Four small roller switches, stacked flat, are worked by cams on one shaft. This part carries the stack and lets a fitter set it nearer to the cams. Datum: midway between the stack's two screws, on the support plate below; x runs through the screws, y toward the cams.

- Stack: two M2 screws at x ±4.75, which enter from above. They reach 4.4 mm into the part and may come out below, where the support plate has clearance holes.
- Insulating sheets in the stack cover x ±12.5.
- Support plate: two tapped M3 holes at x 17.5, y ±3.5. Socket heads are 5.5 mm across and must stay reachable from above.
- Setting range: 1.5 mm either way along y, without twisting.
- Room: x -12 to 30, y -15 to 17.
- Load: a few newtons from the rollers. 1,500 a year.

The part is a small slide: a flat plate that holds the switches by thread and is itself held by two screws in a slot.

It is laser cut from mild steel, tapped and zinc plated. The 4 mm thickness gives the M2 screws twice their diameter of thread, so no nuts are needed underneath, where nobody could hold them.

One slot, 3.4 mm wide and running along y, takes both M3 screws. Two screws in one straight slot guide the plate and keep it from turning. Its round ends are centred 10 mm apart; with the screws 7 mm apart, that gives the 1.5 mm of movement each way.

The slot lies at x 17.5, so the screw heads begin 2.2 mm beyond the insulating sheets and a key reaches them with the stack in place.

The outline is 33 x 22 mm, from x -10.5 to 22.5, with 2 mm corners. At either end of its travel it stays inside the room.

The part in CadQuery (millimetres):

```python
"""Switch plate."""

import cadquery as cq

CLEAR = {2: 2.4, 3: 3.4, 4: 4.5, 5: 5.5, 6: 6.6, 8: 9, 10: 11, 12: 13.5}  # ISO 273
SWITCH_PITCH = 9.5
SLIDER, SLIDER_T, SLIDER_X, SLIDER_SCREWS, SLIDER_WAY = (33, 22), 4, 6, [(17.5, -3.5), (17.5, 3.5)], 1.5  # the stack is set toward its cams on a slotted plate
SIDES = (-1, 1)


def switch_holes():
    return [(s * SWITCH_PITCH / 2, 0) for s in SIDES]


def slider_blank():
    (x, near), (_, far) = SLIDER_SCREWS
    slot = (
        cq.Workplane("XY")
        .center(x, 0)
        .slot2D(far - near + 2 * SLIDER_WAY + CLEAR[3], CLEAR[3], 90)
        .extrude(SLIDER_T)
    )
    return (
        cq.Workplane("XY")
        .center(SLIDER_X, 0)
        .rect(*SLIDER)
        .extrude(SLIDER_T)
        .edges("|Z")
        .fillet(2)
        .cut(slot)
    )


result = slider_blank().cut(
    cq.Workplane("XY").pushPoints(switch_holes()).circle(2 / 2).extrude(SLIDER_T)
)
```
